For a double-acting cylinder in an excavator gripper we need the tube. Piston 70 mm nominal and 40 mm long, stroke 153 mm, 210 bar, tested at 315 bar.

Datum: the open front end. A gland screws in there with an M74 × 1.5 thread that ends 18 mm inside. It seals in the bore between 27 and 33 mm, and its nose, 62 mm in diameter, ends at 47 mm, where the piston stops. At the rear a steel base of 80 mm diameter enters with a spigot 69.9 mm wide and 6 mm long, whose face stops the piston. That joint must be oil-tight and carry full pressure. Rod-side oil comes in from the flank, also when the piston rests on the gland; a boss 18 mm in diameter with a 6 mm bore is welded on there for its pipe. At that stop the gland pulls with up to 121 kN in the test. Outside diameter 85 mm at most. 800 a year.

Length first: 47 mm of gland, 153 of stroke, 40 of piston and 6 of spigot make 246 mm.

With 80 mm outside, the 5 mm wall sees 237 MPa at the bore under 315 bar. The weakest ring is the relief behind the thread, 74.4 mm inside: 121 kN over 679 mm² is 178 MPa. S355 tube covers both and welds well.

The thread is larger than the bore, so the gland's seal passes it untouched. A cone from 72.5 to 70 mm then leads the seal in. The 6 mm oil port is at 42 mm, beside the gland's slimmer nose, so it stays open when the piston is at its stop. But the piston goes in from the front, and its seal slides over this port, where a sharp inner edge can cut it. That edge is therefore rounded to 0.5 mm, once the bore is honed and before the piston goes in.

The rear end has a 4 mm bevel that leaves a 1 mm land, for a weld through nearly the whole wall. Drawn tube is turned, bored and threaded. The bore is honed only after welding, which would distort it.

The part in build123d (millimetres):

```python
"""Barrel."""

import math
from build123d import *

BORE = 70
BARREL_D = 80
SEAM_X = -103
GLAND_X = -357
WELD_BEVEL = 4
GLAND_L, GLAND_HEAD, GLAND_THREAD, GLAND_THREAD_L = 55, 8, 74, 18  # M74 x 1.5
GLAND_NOSE_L = 10
BARREL_L = SEAM_X - GLAND_X - GLAND_HEAD
FINE_PITCH = 1.5
RELIEF_L = 2.5
OILWAY_D = 6
PORT_EDGE_R = 0.5  # rounded after honing, for the piston's seal slides over it
PORT_BOSS_X = GLAND_X + GLAND_L - GLAND_NOSE_L / 2


def outline(corners, plane=Plane.XY):
    """A polygon whose corners (u, v, radius) are rounded."""
    wire = Wire.make_polygon([c[:2] for c in corners])
    face = Face(wire)
    for u, v, *radius in corners:
        if radius and radius[0]:
            face = face.fillet_2d(radius[0], [face.vertices().sort_by_distance((u, v, 0))[0]])
    return plane * (face if face.normal_at().Z > 0 else -face)


def section(points):
    """Half the section of a turned piece, as (diameter, z, corner radius)."""
    return outline([(d / 2, *rest) for d, *rest in points], Plane.XZ)


def drilled(d, depth, mouth, way, point=140):
    """The room that a drill leaves, with its point."""
    cone = d / 2 / math.tan(math.radians(point / 2))
    room = Solid.revolve(section([(0, 0), (d, 0), (d, depth), (0, depth + (cone if point < 180 else 0))]), 360, Axis.Z)
    return Plane(origin=mouth, z_dir=way) * room


def groove(start, width, floor, rim):
    """The corners of a square groove in a turned section."""
    return [(rim, start), (floor, start), (floor, start + width), (rim, start + width)]


def barrel_bore():
    """Thread for the gland, its relief, a lead-in for the seals, and the honed bore."""
    end = GLAND_THREAD_L + 1
    return [(GLAND_THREAD + 0.6, 0), (GLAND_THREAD, 0.3), *groove(end, RELIEF_L, GLAND_THREAD + 0.4, GLAND_THREAD)[:-1], (GLAND_THREAD - FINE_PITCH, end + RELIEF_L), (BORE, end + RELIEF_L + 4), (BORE, BARREL_L)]


mouth = (BARREL_D / 2, 0, PORT_BOSS_X - GLAND_X - GLAND_HEAD)
with BuildPart() as barrel:
    # Turned half round, so that the model's seam lies opposite the port and clear of its rounded edge
    revolve(Rot(0, 0, 180) * section(barrel_bore() + [(BARREL_D - 2 * WELD_BEVEL, BARREL_L), (BARREL_D, BARREL_L - WELD_BEVEL), (BARREL_D, 0)]), Axis.Z)
    add(drilled(OILWAY_D, 8, mouth, (-1, 0, 0)), mode=Mode.SUBTRACT)
    port_edge = [e for e in barrel.edges() if (e @ 0.5 - Vector(BORE / 2, 0, mouth[2])).length < OILWAY_D / 2 + 0.1]
    fillet(port_edge, PORT_EDGE_R)

result = barrel.part
```
